Each wheel of a pet robot turns on an axle in two ball bearings, 16 mm across and 5 wide, that lie in open half-seats of the bowl; this part holds them down and keeps the gear motor behind them from turning. Take the axle's centreline as height zero and the robot's middle plane as x = 0. The bearings are centred at x = 53.8 and 66.3, and the motor, 12 wide and 10 high, runs inward from x = 50.2. Bosses with 2 mm pilot holes stand at x = 60, 12.4 either side of the axle, with their tops at 14. The bowl's motor saddles, at x = 33 and 41.7, end at height zero, and a wall stands at x = 69. When a cat climbs on, the outer bearing pushes up with 102 N and the inner one down with 72. Yearly need: 40,000.

Only the outer bearing pushes this part up, so the job is to carry 102 N from x = 66.3 to the screws at 60. The part tilts about the saddle near x = 42 or, at worst, about the inner bearing: the screws then take 102 × 12.5 / 6.2 = 206 N, or 103 N each.

A solid block 16 mm high would sink and warp, so it is an ABS moulding made as a channel: a 2 mm top plate, thin side walls and eight cross ribs, all in one straight pull. Two ribs bear on each bearing, and a lip stands behind each outer ring, open to 13 mm so that it misses the inner ring.

In front of the tail the underside is relieved by 0.4 mm, so that it does not rest on the bowl's bearing seats. The motor's slot leaves 0.2 mm above and beside it, since the motor hangs on the axle and is only kept from turning.

The part in build123d (millimetres):

```python
"""Motor clamp. A ribbed channel that holds an axle's two bearings down; its tail stands on the motor's saddles.

Heights count from the floor here, so the axle's centreline, the brief's height zero, lies at z = 30 (WHEEL_R)."""

import math
from build123d import *

WALL = 2
DRAFT = 1
LARGE = dict(d=2.6, length=8, head=4.9, high=2.1, pilot=2, clear=2.9, boss=5.4)
WHEEL_R = 30
BEARING_D = 16
BEARING_W = 5
BEARING_X = 63.8  # the outer one
COLLAR_L = 7.5
AXLE_X = BEARING_X - COLLAR_L - BEARING_W
MOTOR_X, MOTOR_W, MOTOR_H, MOTOR_GEARS, MOTOR_CAN = AXLE_X - 1.1, 12, 10, 9, 15  # N20 gear motor
MOTOR_PLAY = 0.2  # the motor hangs on the axle; its saddles only keep it from turning
SADDLES = (33, MOTOR_X - MOTOR_GEARS + 0.5)
INNER_RIBS, OUTER_RIBS = (AXLE_X + 1.1, AXLE_X + 3.9), (BEARING_X + 1.7, BEARING_X + 4)
LIPS = (AXLE_X - 1, BEARING_X - 0.7)  # behind the bearings' outer rings
CLAMP_Z, CLAMP_W, CLAMP_EAR = 44, 19.6, 6.6
CLAMP_SCREW = (60, 12.4)  # beside the axle's collar, midway between the bearings; the wheel's load pushes the outer one up
LOW = (Align.CENTER, Align.CENTER, Align.MIN)
CUT = Mode.SUBTRACT


def tan(angle):
    return math.tan(math.radians(angle))


def post(places, d, tip, root, draft=DRAFT, mode=Mode.ADD, plane=Plane.XY):
    """Round bosses or cored holes, d across at the height tip, that widen toward the height root."""
    wide = d / 2 + abs(root - tip) * tan(draft)
    with Locations(*[plane.location * Pos(x, y, min(tip, root)) for x, y, *_ in places]):
        if not draft:
            Cylinder(d / 2, abs(root - tip), align=LOW, mode=mode)
        else:
            Cone(*((d / 2, wide) if tip < root else (wide, d / 2)), abs(root - tip), align=LOW, mode=mode)


def pad(places, size, tip, root, draft=DRAFT, r=0, mode=Mode.ADD, plane=Plane.XY):
    """Ribs, pads or pockets of that size at the height tip, that widen toward the height root."""
    more = abs(root - tip) * tan(draft)
    with BuildSketch(plane.offset(root), mode=Mode.PRIVATE) as outline:
        with Locations(*[place[:2] for place in places]):
            if r:
                RectangleRounded(size[0] + 2 * more, size[1] + 2 * more, r + more)
            else:
                Rectangle(size[0] + 2 * more, size[1] + 2 * more)
    drawn(outline.sketch, plane, tip - root, draft, mode)


def drawn(sketch, plane, amount, draft, mode=Mode.ADD):
    """Extrudes a sketch along the plane's normal, or against it, narrowing by the draft."""
    way = plane.z_dir * math.copysign(1, amount)
    faces = [face if face.normal_at().dot(way) > 0 else -face for face in sketch.faces()]
    extrude(faces, abs(amount), taper=draft, mode=mode)


def round_seat(x0, x1, r, mode=CUT, y=0):
    """A round seat about a wheel's axis."""
    post([(y, WHEEL_R)], 2 * r, x0, x1, 0, mode, Plane.YZ)


def motor_slot(up):
    """The room for a gear motor's upper or lower half."""
    pad([(MOTOR_X - MOTOR_CAN, 0)], (2 * MOTOR_CAN + 2, MOTOR_W + 2 * MOTOR_PLAY), WHEEL_R + up * (MOTOR_H / 2 + MOTOR_PLAY), WHEEL_R - up, 0.6, mode=CUT)


x, y = CLAMP_SCREW
ribs = sorted([*((at - 0.65, at + 0.65) for at in SADDLES), *((at - 0.55, at + 0.55) for at in (*LIPS, *INNER_RIBS, *OUTER_RIBS))])
gaps = [((a + b) / 2, b - a) for (_, a), (b, _) in zip(ribs, ribs[1:])]
front, back, wide = BEARING_X + BEARING_W - 0.15, SADDLES[0] - 2, CLAMP_W - 1.4
with BuildPart() as clamp:
    pad([((ribs[0][0] + ribs[-1][1]) / 2, 0)], (ribs[-1][1] - ribs[0][0], wide), WHEEL_R, CLAMP_Z, 0.6)
    with BuildSketch(Plane.XY.offset(CLAMP_Z)):
        with Locations(((front + back) / 2, 0)):
            RectangleRounded(front - back, CLAMP_W, 0.5)
        with Locations((x, 0)):
            SlotCenterToCenter(2 * y, CLAMP_EAR, rotation=90)
            Polygon(*[(side * u, side * v) for side in (1, -1) for u, v in ((2.2, -y - 2), (6, 1 - CLAMP_W / 2), (6, CLAMP_W / 2 - 1), (2.2, y + 2))], align=None)
    extrude(amount=WALL)
    fillet(clamp.edges().filter_by(Axis.X).filter_by_position(Axis.Z, CLAMP_Z, CLAMP_Z).sort_by(SortBy.LENGTH)[-2:], 0.4)
    for at, gap in gaps:  # the pockets between the ribs
        r = min(gap / 2 - 0.2, 0.7)
        with BuildPart(mode=CUT) as pocket:
            pad([(at, 0)], (gap - 0.28, BEARING_D - 0.1), CLAMP_Z, WHEEL_R - 1, 0.6, r + 0.03)
            fillet(pocket.faces().sort_by(Axis.Z)[-1].edges(), r)
    pad([((gaps[1][0] + front) / 2, 0)], (front - gaps[1][0], CLAMP_W), WHEEL_R + 0.4, WHEEL_R - 1, 0, mode=CUT)  # only the tail stands on the bowl
    motor_slot(1)
    for at in (AXLE_X, BEARING_X):
        round_seat(at + 0.2, at + BEARING_W, BEARING_D / 2)
    round_seat(LIPS[0] - 1, LIPS[1] + 1, BEARING_D / 2 - 1.5)
    post([(x, -y), (x, y)], LARGE["clear"], CLAMP_Z, CLAMP_Z + WALL, 0, CUT)

result = clamp.part
```
